- The part is the upper shell of a mobile robot's base. It keeps dust and hands off the electrics and carries no load.
- Datum: the floor under the centre; x forward, y left, z up.
- A cabinet floor lies above, at z = 352. Its load passes through six 30 mm washers at (±305, ±148) and (−175, ±148). Foam strips on the frame press the shell up against it.
- A slot for scanners and lights must stay open below z = 212.
- Corner brackets reach z = 306 at (388, 233) and (−388, −233).
- The battery with its straps lifts out upward: x from 32 to 292, y to ±116.
- Cables rise at (−62, 0) in a 48 mm grommet.
- A camera looks out to the rear at z = 262, with lenses at y = −28, 0 and 28.
- A switch hub, 20 mm, comes out of the rear left corner at z = 270.
- Outline at most 930 by 630 mm. Ten a year.

Ten large shells a year rule out an injection mould. ABS sheet, 4 mm thick, is drawn over one raised tool and ends at a wall of about 2.5 mm. The sides lean by 3° so that the shell comes off.

It measures 890 by 580 mm with 55 mm corners, and its edge is at z = 212. The side rises to a shoulder at 310 mm, just above the corner brackets. From there a step, leaning by 20°, rises to a flat top of about 760 by 470 mm, which meets the cabinet floor.

The six holes are 33 mm, so the 30 mm washers pass through and the plastic is never clamped. The battery opening, 298 by 244 mm, leaves 6 mm beside the straps and in front of the battery. The cable hole is 50 mm.

Three 22 mm holes serve the camera, with 6 mm of plastic between them. A 26 mm hole clears the switch hub by 3 mm. All openings are cut after forming.

The part in CadQuery (millimetres):

```python
"""Top cover."""

import math
import cadquery as cq

BASE_L, BASE_W, BASE_H, BASE_R = 890, 580, 352, 55
COVER_Z = 212
SHOULDER_Z = 310
LOAD_AREA = (770, 480)
SKIN = 2.5
FORM_DRAFT = 3
FORM_SLOPE = math.tan(math.radians(FORM_DRAFT))
POST_X = 305
POST_Y = 148
POST_POINTS, INTERFACE = [(i * POST_X, j * POST_Y) for i in (-1, 1) for j in (-1, 1)], (-62, 0)
LOAD_BLOCK_X = -175
LOAD_POINTS = POST_POINTS + [(LOAD_BLOCK_X, s * POST_Y) for s in (-1, 1)]
CAMERA_Z = 262
CAMERA_EYES = (-28, 0, 28)
BATTERY_HATCH = (0, 298, -122, 122)  # x and y from and to: the battery lifts out through cover and cabinet floor
KNOB_WAY = (math.cos(math.radians(135)), math.sin(math.radians(135)), 0)
KNOB_HOLE = cq.Plane(
    origin=(
        BASE_R - BASE_L / 2 + BASE_R * KNOB_WAY[0],
        BASE_W / 2 - BASE_R + BASE_R * KNOB_WAY[1],
        270,
    ),
    xDir=(0, 0, 1),
    normal=KNOB_WAY,
)


def rounded(length, width, r):
    return cq.Sketch().rect(length, width).vertices().fillet(r)


def cover_form(inset=0, past=0):
    """The outside, or with inset the tool's face, carried on past the trimmed edge."""
    grow, rise = past * FORM_SLOPE - inset, BASE_H - SHOULDER_Z
    spread = rise * math.tan(math.radians(20)) - 0.7 * inset
    lower = (
        cq.Workplane("XY", origin=(0, 0, COVER_Z - past))
        .placeSketch(rounded(BASE_L + 2 * grow, BASE_W + 2 * grow, BASE_R + grow))
        .extrude(SHOULDER_Z - COVER_Z + past - inset, taper=FORM_DRAFT)
        .edges(">Z")
        .fillet(8 - inset)
    )
    upper = (
        cq.Workplane("XY", origin=(0, 0, SHOULDER_Z - inset))
        .placeSketch(rounded(LOAD_AREA[0] + 2 * spread, LOAD_AREA[1] + 2 * spread, 30 + spread))
        .extrude(rise, taper=20)
    )
    return lower.union(upper).edges(">Z").fillet(8 - inset)


top = cq.Workplane("XY", origin=(0, 0, BASE_H))
x0, x1, y0, y1 = BATTERY_HATCH

load_holes = top.pushPoints(LOAD_POINTS).circle(33 / 2).extrude(-SKIN)
cable_hole = top.pushPoints([INTERFACE]).circle(50 / 2).extrude(-SKIN)  # cables to the cabinet
camera_holes = (
    cq.Workplane("YZ", origin=(-BASE_L / 2, 0, 0))
    .pushPoints([(y, CAMERA_Z) for y in CAMERA_EYES])
    .circle(22 / 2)
    .extrude(8)
)
knob_hole = cq.Workplane(KNOB_HOLE).circle(26 / 2).extrude(-10)
battery_hatch = (
    top.center((x0 + x1) / 2, (y0 + y1) / 2)
    .rect(x1 - x0, y1 - y0)
    .extrude(-SKIN)
    .edges("|Z")
    .fillet(9)
)

cover = (
    cover_form()
    .cut(cover_form(SKIN, 1))
    .cut(load_holes)
    .cut(cable_hole)
    .cut(camera_holes)
    .cut(knob_hole)
    .cut(battery_hatch)
)

result = cover
```
